This is the central body of a hobby servo, 40 x 20 mm in section, between covers that meet it at heights 6.5 and 26 mm. Heights count from the servo's underside, x from mid-length; everything lies on the centre line unless a side is given. From below come a 17 mm motor at x = -9.35 (face at 19.4, pilot boss 4.2 mm, 3.5 mm pinion reaching 23.1) and a 13 mm potentiometer at x = 10 (seat at 19.7, 5 mm bush 2.3 high, 3 mm shaft passing up). Above, it holds a 2 mm gear pin at x = -1.1 from 19.4 up, a 1.5 mm pin at x = -10.1 from 25.4 up, and the bore of a 6 x 10 x 2.5 bearing at x = 10 from 23.4, loaded sideways by 149 N. A 14.2 mm gear drops over the 2 mm pin to 21.4 and meshes with the pinion. A 17.1 mm output gear turns on the bearing, from 23.4 up. The gear on the 1.5 mm pin stands on that pin's seat at 27.6, and its 6.8 mm hollow, open below from 22.8, covers what carries the seat. The motor's face has a 1.6 mm hole 5 mm to each side of its axis. A 2 x 4 screw at x = 2.6, 4.6 mm to one side, clamps the potentiometer, whose 1.5 mm wide tab points to the other side. Under the potentiometer lies a control board 17.4 mm wide, from x = 0.5 to 18.7, with its upper face at 11.1; its two corners at x = 18.7 are cut out to 2.3 mm from the axes of the body's screws. The lead leaves through the end wall at x = 20, in a grommet whose 5.6 x 3 mm neck is centred on the lower seam. Four 2 mm screws pass through on 35.4 x 15.2. We need 200,000 a year.

Parts arrive from both ends, so the body is a tube with a 1.2 mm deck across it at 19.7 to 20.9. It is injection moulded in PA6-GF30 and cored from both ends. One mould half forms both pin seats and the bearing's post, which keeps the gear centres together.

The post is 5.99 mm where the bearing slides on. Its weakest ring, round the potentiometer's bush, is about 6.8 mm outside and 5.0 inside. The 149 N acts 3.75 mm above the deck and gives about 25 MPa there, before counting the 0.9 mm ribs that brace its foot.

The short pin stands almost directly over the motor's pinion, so a hollow 6.2 mm tower bridges the pinion and carries the seat. The tower is cut back to a 7.28 mm radius about the 2 mm pin, which lets the 14.2 mm gear drop past and reach the pinion. Both pin seats are 0.015 mm under size for a light press.

Walls are 1.0 mm below the deck and mostly 1.35 to 1.45 above, where they end in the lip that locates the upper cover.

The part in FreeCAD (millimetres):

```python
"""Middle case."""

import math
import FreeCAD as App
import Part
from FreeCAD import Vector

LENGTH = 40
WIDTH = 20
CORNER_R = 1.2
DRAFT = 0.5
SLOPE = math.tan(math.radians(DRAFT))
WALL = 1.0
GEAR_WALL = 1.35
LEAD_IN, FINE_LEAD_IN, EDGE_BREAK, INSIDE_R = 0.3, 0.2, 0.1, 0.4
SHARP = 0.002  # a sharp inside corner starts with this radius and opens into a cone with the draft
LOW_SEAM, HIGH_SEAM, REVEAL = 6.5, 26, 0.1
LAP, LAP_PLAY = 0.7, 0.05  # a lip inside each seam aligns the mouldings and sheds splashes, with no gasket
SKIRT = (WALL - LAP_PLAY) / 2
LOW_JOINT, HIGH_JOINT = LOW_SEAM + LAP, HIGH_SEAM + LAP
DECK_LOW, DECK = 19.7, 20.9
PIN_PRESS = 0.015
SLIDE = 0.01
PILOT_PLAY = 0.02
SCREW_PITCH = (35.4, 15.2)
SCREW_D = 2
CLEAR_D, PILOT_D, TIP_ROOM, POST_R = 2.2, 1.65, 0.6, 2.05
CORNERS = [(i * SCREW_PITCH[0] / 2, j * SCREW_PITCH[1] / 2) for j in (-1, 1) for i in (-1, 1)]
POST_WAIST = (LOW_JOINT + HIGH_JOINT) / 2


def stage(pinion, wheel, module, shift, stub=0.9, wheel_addendum=1):
    """Count, module, shift and addendum of both gears. The pinion is shifted out and the wheel in by the same amount; a stub pinion keeps its tip lands."""
    return (pinion, module, shift, stub), (wheel, module, -shift, wheel_addendum)


MOTOR_PINION, FIRST_WHEEL = stage(9, 46, 0.3, 0.4, stub=1)
SECOND_PINION, THIRD_WHEEL = stage(9, 36, 0.4, 0.3)
THIRD_PINION, OUTPUT_WHEEL = stage(10, 27, 0.6, 0.25)


def centres(pinion, wheel):
    return pinion[1] * (pinion[0] + wheel[0]) / 2


def tip_radius(teeth):
    count, module, shift, addendum = teeth
    return module * (count / 2 + addendum + shift)


OUTPUT_X = 10
MIDDLE_X = OUTPUT_X - centres(THIRD_PINION, OUTPUT_WHEEL)
TOWER_X = MIDDLE_X - centres(SECOND_PINION, THIRD_WHEEL)
MOTOR_X = MIDDLE_X - centres(MOTOR_PINION, FIRST_WHEEL)
FIRST_WHEEL_Z = (21.4, 22.3)
OUTPUT_WHEEL_Z = (23.4, 29.2)
WHEEL_ROOM = 0.25
END_FLOAT = 0.2
HUB_D = 3.4
TOWER_D, TOWER_STEP, TOWER_TOP, POCKET_TOP = 6.2, 24.8, 27.6, 23.4
DECK_RIB_T, DECK_RIB_H = 0.9, 1.9
MIDDLE_PIN = (2, 16)
SHORT_PIN = (1.5, 10)
PIN_TOP = 35.4
MIDDLE_BOSS_D = 4.4
DECK_SEATS = [(x, d - PIN_PRESS, mouth, PIN_TOP - length) for x, (d, length), mouth in ((MIDDLE_X, MIDDLE_PIN, FIRST_WHEEL_Z[0]), (TOWER_X, SHORT_PIN, TOWER_TOP))]
BEARING_BORE = 6
BEARING_W = 2.5
JOURNAL_D = BEARING_BORE - SLIDE
LOWER_BEARING_Z = OUTPUT_WHEEL_Z[0]
BEARING_SHOULDER_D = 6.8
POST_TOP = LOWER_BEARING_Z + BEARING_W + LEAD_IN
MOTOR_D = 17
MOTOR_FACE = 19.4
MOTOR_BOSS_D = 4.2
MOTOR_BOSS_H = 1
MOTOR_HOLE_Y = 5
MOTOR_HOLE_D = 1.6
MOTOR_PLAY = 0.1
MOTOR_SEAT_D = 6.4
PEG_L = 1
CRADLE_WALL, CRADLE_REACH, CRADLE_RIB_T = 0.9, 5, 0.8
CRADLE_R = (MOTOR_D + MOTOR_PLAY) / 2 + (DECK_LOW - LOW_JOINT) * SLOPE
POT_D, POT_H, POT_BUSH_D, POT_BUSH_H = 13, 4.5, 5, 2.3
POT_TAB = (1.5, 0.9, 2.5)
POT_PLAY, POT_RING_WALL, POT_RING_H, POT_SHAFT_HOLE_D = 0.1, 1.0, 3, 3.3
POT_CLAMP = 0.15  # the screw's boss is short by so much, so that the head bears on the body
POT_SCREW_R = 8.7
POT_SCREW_ANGLE = 148
POT_SCREW_L = 4
POT_BACK = DECK_LOW - POT_H
POT_SCREW_AT = (OUTPUT_X + POT_SCREW_R * math.cos(math.radians(POT_SCREW_ANGLE)), POT_SCREW_R * math.sin(math.radians(POT_SCREW_ANGLE)))
BOARD_T = 1.0
BOARD_Z = 10.1
BOARD_PLAY = 0.2
LEDGE_X = (2.5, 13.5)
LEDGE_Y = 7.8
LEDGE_T = 1.1
NECK = (5.6, 3)
GROMMET_R = 0.5


def section(arcs, z, inset=0.0):
    """Closed wire at height z, of arcs joined by lines, anticlockwise.

    An arc is (x, y, radius, start, end): its centre, its radius (negative where the
    outline is hollow) and the directions of the outward normal at its ends, in degrees.
    """
    runs = []
    for x, y, r, start, end in arcs:
        angles = [math.radians(a) for a in (start, (start + end) / 2, end)]
        runs.append([Vector(x + (r - inset) * math.cos(a), y + (r - inset) * math.sin(a), z) for a in angles])
    edges = []
    for run, following in zip(runs, runs[1:] + runs[:1]):
        edges.append(Part.Arc(*run).toShape())
        if run[2].distanceToPoint(following[0]) > 1e-6:
            edges.append(Part.LineSegment(run[2], following[0]).toShape())
    return Part.Wire(edges)


def prism(arcs, z, height):
    return Part.Face(section(arcs, z)).extrude(Vector(0, 0, height))


def drafted(arcs, z, end, slope=SLOPE):
    """Solid from z to end that closes in with the slope, or widens if it is negative."""
    sharp = any(r == 0 for _, _, r, _, _ in arcs)
    first = math.copysign(SHARP, slope) if sharp else 0.0
    return Part.makeLoft([section(arcs, z, first), section(arcs, end, abs(end - z) * slope)], True, True)


def drafted_block(x, y, length, width, z, end):
    """Sharp-cornered block centred on x, y that closes in from z to end."""
    wires = []
    for level, inset in ((z, 0.0), (end, abs(end - z) * SLOPE)):
        a, b = length / 2 - inset, width / 2 - inset
        wires.append(Part.makePolygon([Vector(x + i * a, y + j * b, level) for i, j in ((-1, -1), (1, -1), (1, 1), (-1, 1), (-1, -1))]))
    return Part.makeLoft(wires, True, True)


def rounded(x, y, length, width, r):
    a, b = length / 2 - r, width / 2 - r
    return [(x + a, y + b, r, 0, 90), (x - a, y + b, r, 90, 180), (x - a, y - b, r, 180, 270), (x + a, y - b, r, 270, 360)]


def flip_x(arcs):
    return [(-x, y, r, 180 - end, 180 - start) for x, y, r, start, end in reversed(arcs)]


def flip_y(arcs):
    return [(x, -y, r, -end, -start) for x, y, r, start, end in reversed(arcs)]


def section_size(z, inset=0.0):
    """Length and width of the case at height z, which is widest at the lower seam."""
    inset += abs(z - LOW_SEAM) * SLOPE
    return LENGTH - 2 * inset, WIDTH - 2 * inset


def outline(z, inset=0.0):
    return rounded(0, 0, *section_size(z, inset), CORNER_R - inset)


def round_post(length, width):
    """The way round the screw post at +x, +y, from the end wall to the side wall."""
    x, y = SCREW_PITCH[0] / 2, SCREW_PITCH[1] / 2
    return [(length / 2 - INSIDE_R, y - POST_R - INSIDE_R, INSIDE_R, 0, 90),
            (x, y, -POST_R, 90, 0),
            (x - POST_R - INSIDE_R, width / 2 - INSIDE_R, INSIDE_R, 0, 90)]


def room(z, wall=WALL):
    """The inside of the walls at height z, hollowed out for the output wheel, less the four screw posts."""
    length, width = section_size(z, wall)
    r = tip_radius(OUTPUT_WHEEL) + WHEEL_ROOM
    a = math.degrees(math.acos((length / 2 - OUTPUT_X) / r))
    b = math.degrees(math.asin(width / 2 / r))
    end_y = r * math.sin(math.radians(a))
    side_x = r * math.cos(math.radians(b))
    post = round_post(length, width)
    half = [(length / 2, end_y, 0, a, 0),
            *post,
            (OUTPUT_X + side_x, width / 2, 0, 90, b),
            (OUTPUT_X, 0, r, b, 180 - b),
            (OUTPUT_X - side_x, width / 2, 0, 180 - b, 90),
            *flip_x(post)]
    return [(OUTPUT_X, 0, r, -a, a), *half, *flip_y(half)]


def turn(profile, x=0.0, y=0.0):
    """Revolves a profile of (diameter, z) about the upright through x, y; it is closed along the axis."""
    points = [(d / 2, z) for d, z in profile] + [(0, profile[-1][1]), (0, profile[0][1])]
    points.append(points[0])
    face = Part.Face(Part.makePolygon([Vector(x + r, y, z) for r, z in points]))
    return face.revolve(Vector(x, y, 0), Vector(0, 0, 1), 360)


def boss(d, root, end):
    """Profile of a drafted boss that is d across at its end."""
    return [(d + 2 * SLOPE * abs(end - root), root), (d, end)]


def seat(d, mouth, floor, lead_in=LEAD_IN):
    """Profile of a parallel seat with a chamfered mouth."""
    return [(d + 2 * lead_in, mouth), (d, mouth + math.copysign(lead_in, floor - mouth)), (d, floor)]


def cored(d, mouth, floor, lead_in=LEAD_IN):
    """Profile of a drafted hole with a chamfered mouth, d across at its floor."""
    return seat(d + 2 * SLOPE * abs(mouth - floor), mouth, floor, lead_in)[:2] + [(d, floor)]


def cable_notch():
    """The window for the grommet's neck, half in each of the two mouldings at the lower seam."""
    box = Part.makeBox(3 * WALL, NECK[0], NECK[1], Vector(LENGTH / 2 - 2 * WALL, -NECK[0] / 2, LOW_SEAM - NECK[1] / 2))
    return box.makeFillet(GROMMET_R, [e for e in box.Edges if e.BoundBox.XLength > 2 * WALL])


def motor_chamber():
    """Closed toward the board by a curved cradle; three ribs centre the can in it."""
    length, width = section_size(LOW_JOINT, WALL)
    a = math.degrees(math.acos(CRADLE_REACH / CRADLE_R))
    edge_x = MOTOR_X + CRADLE_REACH
    half = [(edge_x, CRADLE_R * math.sin(math.radians(a)), 0, a, 0),
            (edge_x - INSIDE_R, width / 2 - INSIDE_R, INSIDE_R, 0, 90),
            *flip_x(round_post(length, width))]
    chamber = drafted([(MOTOR_X, 0, CRADLE_R, -a, a), *half, *flip_y(half)], LOW_JOINT, DECK_LOW)
    for rib in (rounded(MOTOR_X, CRADLE_R + WALL, CRADLE_RIB_T, 2 * WALL, 0),
                rounded(MOTOR_X - CRADLE_R - WALL, 0, 2 * WALL, CRADLE_RIB_T, 0),
                rounded(MOTOR_X, -CRADLE_R - WALL, CRADLE_RIB_T, 2 * WALL, 0)):
        chamber = chamber.cut(drafted(rib, LOW_JOINT, DECK_LOW, -SLOPE))
    return chamber


def board_chamber():
    length, width = section_size(LOW_JOINT, WALL)
    r = CRADLE_R + CRADLE_WALL
    edge_x = MOTOR_X + CRADLE_REACH + CRADLE_WALL
    a = math.degrees(math.acos((edge_x + INSIDE_R - MOTOR_X) / (r + INSIDE_R)))
    half = [*round_post(length, width),
            (edge_x + INSIDE_R, width / 2 - INSIDE_R, INSIDE_R, 90, 180),
            (edge_x + INSIDE_R, (r + INSIDE_R) * math.sin(math.radians(a)), INSIDE_R, 180, 180 + a)]
    return drafted([*half, (MOTOR_X, 0, -r, 180 + a, 180 - a), *flip_y(half)], LOW_JOINT, DECK_LOW)


def pinion_pocket():
    """Profile of the hole that pilots the motor's boss and runs on, round the pinion, into the tower."""
    pilot_d, pilot_top = MOTOR_BOSS_D + PILOT_PLAY, MOTOR_FACE + MOTOR_BOSS_H + EDGE_BREAK
    return [*seat(pilot_d, MOTOR_FACE, pilot_top), (pilot_d - 2 * SLOPE * (POCKET_TOP - pilot_top), POCKET_TOP)]


part = drafted(outline(LOW_SEAM + REVEAL, REVEAL * 0), LOW_SEAM + REVEAL, HIGH_JOINT)
part = part.cut(prism(outline(LOW_SEAM, SKIRT), LOW_SEAM, LAP))
rim = Part.makeBox(LENGTH + 2, WIDTH + 2, LAP, Vector(-LENGTH / 2 - 1, -WIDTH / 2 - 1, HIGH_SEAM))
rim = rim.cut(prism(outline(HIGH_SEAM, SKIRT + LAP_PLAY), HIGH_SEAM, LAP))
part = part.cut(rim)
part = part.makeChamfer(FINE_LEAD_IN, [e for e in part.Edges if e.BoundBox.ZMin > HIGH_JOINT - 0.01])
# the chambers under and over the deck, and all that stands in them
for chamber in (motor_chamber(), board_chamber()):
    part = part.cut(chamber)
part = part.cut(drafted(room(HIGH_JOINT, GEAR_WALL), HIGH_JOINT, DECK))
# on the deck: the tower over the pinion, cut back for the first gear to drop past it
part = part.fuse(turn([(TOWER_D, DECK), (TOWER_D, TOWER_STEP), *boss(HUB_D, TOWER_STEP, TOWER_TOP)], TOWER_X))
passage = 2 * (tip_radius(FIRST_WHEEL) + END_FLOAT)
part = part.cut(turn([(passage, DECK), boss(passage, TOWER_TOP, DECK)[0]], MIDDLE_X))
part = part.fuse(turn([(MIDDLE_BOSS_D, DECK), (MIDDLE_BOSS_D, FIRST_WHEEL_Z[0])], MIDDLE_X))
# the ribbed post for the lower bearing
rib_l = LENGTH / 2 - WALL - OUTPUT_X
part = part.fuse(drafted_block(OUTPUT_X, 0, DECK_RIB_T, WIDTH - 2 * WALL, DECK, DECK + DECK_RIB_H))
part = part.fuse(drafted_block(OUTPUT_X + rib_l / 2, 0, rib_l, DECK_RIB_T, DECK, DECK + DECK_RIB_H))
part = part.fuse(turn([*boss(BEARING_SHOULDER_D, DECK, LOWER_BEARING_Z), (JOURNAL_D, LOWER_BEARING_Z), (JOURNAL_D, POST_TOP - LEAD_IN), (JOURNAL_D - 2 * LEAD_IN, POST_TOP)], OUTPUT_X))
part = part.removeSplitter()
# under the deck: the motor's seat, with a pad and a peg at its face holes
part = part.fuse(turn(boss(MOTOR_SEAT_D, DECK_LOW, MOTOR_FACE), MOTOR_X))
part = part.fuse(turn(boss(MIDDLE_BOSS_D, DECK_LOW, MOTOR_FACE), MIDDLE_X))
peg_d, peg_end = MOTOR_HOLE_D - MOTOR_PLAY, MOTOR_FACE - PEG_L
part = part.fuse(turn([*boss(HUB_D, DECK_LOW, MOTOR_FACE), (peg_d, MOTOR_FACE), (peg_d, peg_end + LEAD_IN), (peg_d - 2 * LEAD_IN, peg_end)], MOTOR_X, MOTOR_HOLE_Y))
part = part.fuse(turn(boss(HUB_D, DECK_LOW, MOTOR_FACE), MOTOR_X, -MOTOR_HOLE_Y))
part = part.removeSplitter()
part = part.cut(turn(pinion_pocket(), MOTOR_X))
# the potentiometer's pocket, notched for its tab, and the boss for its screw
ring_end = DECK_LOW - POT_RING_H
part = part.fuse(turn(boss(POT_D + POT_PLAY + 2 * POT_RING_WALL, DECK_LOW, ring_end), OUTPUT_X))
part = part.cut(turn(cored(POT_D + POT_PLAY, ring_end, DECK_LOW), OUTPUT_X))
part = part.fuse(turn(boss(2 * SCREW_D, DECK_LOW, POT_BACK + POT_CLAMP), *POT_SCREW_AT))
part = part.cut(drafted_block(OUTPUT_X, -POT_D / 2, POT_TAB[0] + 2 * POT_PLAY, 3 * POT_RING_WALL, ring_end, DECK_LOW))
part = part.cut(turn(cored(PILOT_D, POT_BACK + POT_CLAMP, POT_BACK + POT_SCREW_L + TIP_ROOM, FINE_LEAD_IN), *POT_SCREW_AT))
bush_top = DECK_LOW + POT_BUSH_H + FINE_LEAD_IN
part = part.cut(turn([*seat(POT_BUSH_D + PILOT_PLAY, DECK_LOW, bush_top), *cored(POT_SHAFT_HOLE_D, bush_top, POST_TOP)], OUTPUT_X))
# ledges for the board
ledge_w = WIDTH / 2 - SKIRT - LEDGE_Y
for x in LEDGE_X:
    for side in (-1, 1):
        part = part.fuse(drafted_block(x, side * (LEDGE_Y + ledge_w / 2), LEDGE_T, ledge_w, DECK_LOW, BOARD_Z + BOARD_T + BOARD_PLAY))
part = part.removeSplitter()
# pin seats, screw ways and the lead's notch
for x, d, mouth, floor in DECK_SEATS:
    part = part.cut(turn(seat(d, mouth, floor, EDGE_BREAK), x))
for x, y in CORNERS:
    part = part.cut(turn([*cored(CLEAR_D, LOW_JOINT, POST_WAIST, FINE_LEAD_IN), boss(CLEAR_D, HIGH_JOINT, POST_WAIST)[0]], x, y))
part = part.cut(cable_notch())

result = part.removeSplitter()
Part.show(result)
```
